Design a disposable plate that holds 96 liquid samples of 2.0 mL, each below closing plugs that reach 3.5 mm into its well. Seen from above, with column 1 at the left, measure from the left and rear edges of its 127.76 x 85.48 mm (±0.25) foot: well A1 is centred at 14.38 and 11.24 mm, and 12 columns and 8 rows follow at 9 mm pitch. Nests locate on the foot's outer sides, which must stay unscarred. The plate may be 50 mm high and weigh 120 g. Plates of this design stack on each other with at most 0.4 mm of play each way, clear of a 0.2 mm film heat-sealed over the lower one's wells. Standing on its foot in a flat carrier, a full plate is spun at 3,000 g. It sees -80 °C, a 121 °C autoclave, ethanol and dilute bleach. We need 1,000,000 a year.

Volume on a fixed pitch decides the form. Square wells with shared walls, 8.25 mm at the mouth and 43.9 mm deep, hold 2.0 mL at 7.4 mm below the rim, in a plate that is 48 mm high and weighs 110 g. Freezing sets the depth: water swells by 9%, so 2.0 mL becomes 2.18 mL. Wells 4 mm shallower would hold the liquid, but with only 2.03 mL of room below a plug, a full one frozen at -80 °C would push its plug out. These have 2.26 mL there, so the ice of a full well has room under its plug. But it squeezes the air there from 0.26 to 0.08 mL, to about three times its pressure, which pushes on a tight plug with some 13 N: that the plugs stay in is to be proved by a freezing test.

Polypropylene stands the autoclave and the liquids, and a million a year pays for an injection mould. Deep walls have at least 0.5 degrees of draft.

Spun full, the plate weighs 302 g and presses down with 8.9 kN. Ribs and a 1.2 mm deck pass this to a skirt, 1.6 mm thick at its root, and on through a 1.7 mm neck into the flange: about 13 MPa of mean shear, to be proved by a spin test.

A recess 1.5 mm deep inside the flange fits over the next plate's top with up to 0.25 mm of play a side. The well tips end 2.5 mm above the foot, 0.5 mm clear of the rim below.

The model, in build123d:

```python
"""Plate. The origin is the middle of the foot, at bench level; Z is up, +Y is the rear, and A1 is centred at X -49.5, Y 31.5."""

from math import hypot, radians, tan
from build123d import *

HEIGHT = 48
WALL, DECK_T = 1, 1.2  # the ledges and the outer wall of the well block, and the deck
DRAFT, STEP_DRAFT = 0.5, 2  # degrees, on deep walls and on low steps
LENGTH, WIDTH, CORNER_R = 127.76, 85.48, 2
FLANGE_H, FLANGE_EDGE_R = 3.2, 0.3  # the edge's radius is also that of the skirt's root
SKIRT_L, SKIRT_W, SKIRT_R = 125.1, 82.8, 1.6  # at the level of the bench
SKIRT_DRAFT = 1  # outside; it brings the skirt's root out over the flange's foot
SKIRT_T = 1.6  # at the root, which carries the whole load in a centrifuge; 1.2 under the deck
CUT_CORNER = 8
PIP_R, PIP_H, PIP_Z = 1, 0.15, 39  # a low dome on the cut corner at H1
DECK_EDGE = 0.5  # chamfer, which leads the next plate on
LEDGE_H, LEDGE_INSET = 5.5, 0.8
RECESS_H, RECESS_R, STACK_PLAY = 1.5, 0.8, 0.25
COLUMNS, ROWS, PITCH = 12, 8, 9
MOUTH, MOUTH_R = 8.25, 0.8
WELL_DEPTH = 43.9  # 2.49 mL to the brim, 2 mL at 7.4 below it; 2.26 mL under a plug, where 2 mL freezes to 2.18
APEX_R = 1  # the round bottom of the cone, which gathers the last drop
RIM_H = 0.5  # the wall tops stand above the deck, for sealing film
BLOCK_Z, CONE_D = 8.2, 8.6  # lower edge of the well block, and the cones at that level
CORED_Z = 10  # inside the block's outer wall the cones run on up to here, so that the floors are even
NUB_D, NUB_Z, NUB_H = 3.2, 2.5, 1.5
TIP_DRAFT = 10  # degrees, on the nubs
CONE_SLOPE = 2 * (BLOCK_Z - NUB_Z - NUB_H) / (CONE_D - NUB_D)  # inside and outside
BLOCK_L = (COLUMNS - 1) * PITCH + MOUTH + 2 * WALL
BLOCK_W = (ROWS - 1) * PITCH + MOUTH + 2 * WALL
PAD_D = 2  # level with the rim; it bulges into the corners of its four wells
EJECTOR_D, EJECTOR_DEPTH = 1.5, 0.1  # the pin's flat print, which leaves the sealing land whole
DIMPLE_D, EDGE_DIMPLE_D, DIMPLE_DEPTH = 1, 0.7, 0.2  # where four wells meet, and two at the rim's edge
RIB_T = 1.4  # under the deck; 0.6 at the feet
OUTER_RIB_X = (BLOCK_L - RIB_T) / 2  # flush with the block's ends
LONG_RIBS_X, LONG_RIBS_Y = (-OUTER_RIB_X, -4 * PITCH, 4 * PITCH, OUTER_RIB_X), (-3 * PITCH, 3 * PITCH)
SHORT_RIBS = (-2 * PITCH, 0, 2 * PITCH)  # on the sides and on the ends
SHORT_RIB_Z, FOOT_W, ARCH_R = 3.5, 0.9, 2.5
POCKET_R = 0.4  # inside corners under the plate
DECK_Z = HEIGHT - RIM_H
STACK_PITCH = DECK_Z - RECESS_H
RECESS_GROW = 2 * (STACK_PLAY - STACK_PITCH * tan(radians(SKIRT_DRAFT)))  # the recess's mouth less the skirt's root


def lean(height, angle):
    """How far a drafted wall leans over that height."""
    return height * tan(radians(angle))


def crossings(pads):
    """The 39 wall crossings that carry a pad, or the 38 between them."""
    return [((column - COLUMNS / 2) * PITCH, (row - ROWS / 2) * PITCH)
            for column in range(1, COLUMNS) for row in range(1, ROWS) if ((column + row) % 2 == 0) == pads]


def skirt_outline():
    with BuildSketch() as outline:
        Rectangle(SKIRT_L, SKIRT_W)
        chamfer(outline.vertices().group_by(Axis.X)[0], CUT_CORNER)
    return outline.sketch


def well():
    """The room in one well: a round-cornered square that runs into a round-tipped cone."""
    apex = HEIGHT - WELL_DEPTH + APEX_R * (1 - hypot(1, CONE_SLOPE))  # where the cone would come to a point
    top = apex + CONE_SLOPE * PITCH
    with BuildPart() as room:
        with BuildSketch():
            Rectangle(MOUTH, MOUTH)
        extrude(amount=HEIGHT, taper=DRAFT)
        fillet(room.edges().filter_by(Plane.XY, reverse=True), MOUTH_R)
        mirror(about=Plane.XY.offset(HEIGHT / 2), mode=Mode.REPLACE)
        with BuildSketch(Plane.XZ) as section:
            Polygon((0, apex), (PITCH, top), (PITCH, HEIGHT), (-PITCH, HEIGHT), (-PITCH, top), align=None)
            fillet(section.vertices().sort_by(Axis.Y)[0], APEX_R)
            split(bisect_by=Plane.YZ)
        revolve(axis=Axis.Z, mode=Mode.INTERSECT)
    return room.part


def well_tip():
    """The cone and nub that hang under one well, out to where they meet their neighbours."""
    with BuildPart() as tip:
        with BuildSketch(Plane.XZ):
            Polygon((0, NUB_Z), (NUB_D / 2 - lean(NUB_H, TIP_DRAFT), NUB_Z), (NUB_D / 2, NUB_Z + NUB_H),
                    (CONE_D / 2 + (CORED_Z - BLOCK_Z) / CONE_SLOPE, CORED_Z), (0, CORED_Z), align=None)
        revolve(axis=Axis.Z)
        Box(PITCH, PITCH, 2 * HEIGHT, mode=Mode.INTERSECT)
    return tip.part


def pad():
    """An ejector pad. It runs down the well corners with their draft, so that the cores draw"""
    with BuildPart() as post:
        with BuildSketch(Plane.XZ):
            Polygon((0, CORED_Z), (PAD_D / 2 + lean(HEIGHT - CORED_Z, DRAFT), CORED_Z), (PAD_D / 2, HEIGHT), (0, HEIGHT),
                    align=None)
        revolve(axis=Axis.Z)
    return post.part


def pockets():
    """The 24 pockets under the deck, between skirt, ribs and well block."""
    thinner = 2 * lean(DECK_Z - DECK_T, DRAFT)  # ribs and block, at the level of the bench
    with BuildPart() as room:
        with BuildSketch():
            add(skirt_outline())
            offset(amount=-SKIRT_T)
            Rectangle(BLOCK_L - thinner, BLOCK_W - thinner, mode=Mode.SUBTRACT)
            with Locations([(x, 0) for x in LONG_RIBS_X + SHORT_RIBS]):
                Rectangle(RIB_T - thinner, WIDTH, mode=Mode.SUBTRACT)
            with Locations([(0, y) for y in LONG_RIBS_Y + SHORT_RIBS]):
                Rectangle(LENGTH, RIB_T - thinner, mode=Mode.SUBTRACT)
        extrude(amount=DECK_Z - DECK_T, taper=DRAFT)
        fillet(room.edges().filter_by_position(Axis.Z, WALL, DECK_Z), POCKET_R)
    return room.part


def recess():
    """The stacking recess, rounded where the skirt meets the flange."""
    with BuildPart() as room:
        with BuildSketch():
            RectangleRounded(SKIRT_L + RECESS_GROW, SKIRT_W + RECESS_GROW, RECESS_R)
        extrude(amount=RECESS_H, taper=STEP_DRAFT)
        fillet(room.edges().group_by(Axis.Z)[-1], POCKET_R)
    return room.part


def underside():
    """All the room under the plate."""
    with BuildPart() as room:
        # Vault under the well block, which arches the ribs
        with BuildSketch():
            add(skirt_outline())
            offset(amount=-SKIRT_T - FOOT_W)
        extrude(amount=BLOCK_Z, taper=STEP_DRAFT)
        fillet(room.edges().group_by(Axis.Z)[-1], ARCH_R)
        add(pockets())
        # The three middle ribs of each side end short
        span = SHORT_RIBS[-1] - SHORT_RIBS[0] + PITCH
        for size in ((span, SKIRT_W - 2 * SKIRT_T), (SKIRT_L - 2 * SKIRT_T, span)):
            with BuildSketch():
                Rectangle(*size)
            extrude(amount=SHORT_RIB_Z, taper=DRAFT)
        # Hollow ledges
        inset = LEDGE_INSET + WALL
        with BuildSketch():
            with Locations(((inset + CUT_CORNER - SKIRT_L) / 2, 0)), GridLocations(0, SKIRT_W - 2 * inset - CUT_CORNER, 1, 2):
                RectangleRounded(CUT_CORNER - inset, CUT_CORNER, SKIRT_R - WALL)
        extrude(amount=LEDGE_H - WALL, taper=STEP_DRAFT)
        add(recess())
        # Coring between the cones
        smaller = 2 * (WALL + lean(DECK_Z - DECK_T - BLOCK_Z, DRAFT))
        with BuildSketch(Plane.XY.offset(BLOCK_Z)):
            RectangleRounded(BLOCK_L - smaller, BLOCK_W - smaller, MOUTH_R)
        extrude(amount=CORED_Z - BLOCK_Z, taper=STEP_DRAFT)
        with GridLocations(PITCH, PITCH, COLUMNS, ROWS):
            add(well_tip(), mode=Mode.SUBTRACT)
    return room.part


def shell():
    """The outside: skirt, ledges, flange, rim and pip."""
    with BuildPart() as body:
        with BuildSketch() as skirt:
            add(skirt_outline())
            fillet(skirt.vertices(), SKIRT_R)
        extrude(amount=DECK_Z, taper=SKIRT_DRAFT)
        chamfer(body.edges().group_by(Axis.Z)[-1], DECK_EDGE)
        with BuildSketch():
            RectangleRounded(SKIRT_L - 2 * LEDGE_INSET, SKIRT_W - 2 * LEDGE_INSET, SKIRT_R)
        extrude(amount=LEDGE_H, taper=STEP_DRAFT)
        with BuildSketch():
            RectangleRounded(LENGTH, WIDTH, CORNER_R)
        extrude(amount=FLANGE_H, taper=DRAFT)
        fillet(body.faces().filter_by(Plane.XY).sort_by(Axis.Z)[1].edges(), FLANGE_EDGE_R)
        with BuildSketch(Plane.XY.offset(DECK_Z)):
            Rectangle(BLOCK_L, BLOCK_W)
        extrude(amount=RIM_H, taper=STEP_DRAFT)
        with Locations(Location(((CUT_CORNER - SKIRT_L) / 2, (CUT_CORNER - SKIRT_W) / 2, PIP_Z), (0, 0, 45))):
            with Locations((lean(PIP_Z, SKIRT_DRAFT) + PIP_R - PIP_H, 0, 0)):
                Sphere(PIP_R)
    return body.part


def topside():
    """The plate before it is hollowed from below, with its wells, pads and dimples."""
    with BuildPart() as body:
        add(shell())
        with GridLocations(PITCH, PITCH, COLUMNS, ROWS):
            add(well(), mode=Mode.SUBTRACT)
        with Locations(crossings(pads=True)):
            add(pad())
            with Locations((0, 0, HEIGHT)):
                Cylinder(EJECTOR_D / 2, 2 * EJECTOR_DEPTH, mode=Mode.SUBTRACT)
        for d, places in ((DIMPLE_D, Locations(crossings(pads=False))),
                          (EDGE_DIMPLE_D, GridLocations(PITCH, ROWS * PITCH, COLUMNS - 1, 2)),
                          (EDGE_DIMPLE_D, GridLocations(COLUMNS * PITCH, PITCH, 2, ROWS - 1))):
            with Locations((0, 0, HEIGHT - DIMPLE_DEPTH / 2)), places:
                Cone(d / 2 - DIMPLE_DEPTH, d / 2, DIMPLE_DEPTH, mode=Mode.SUBTRACT)
    return body.part


with BuildPart() as plate:
    add(topside())
    add(underside(), mode=Mode.SUBTRACT)

result = plate.part
```
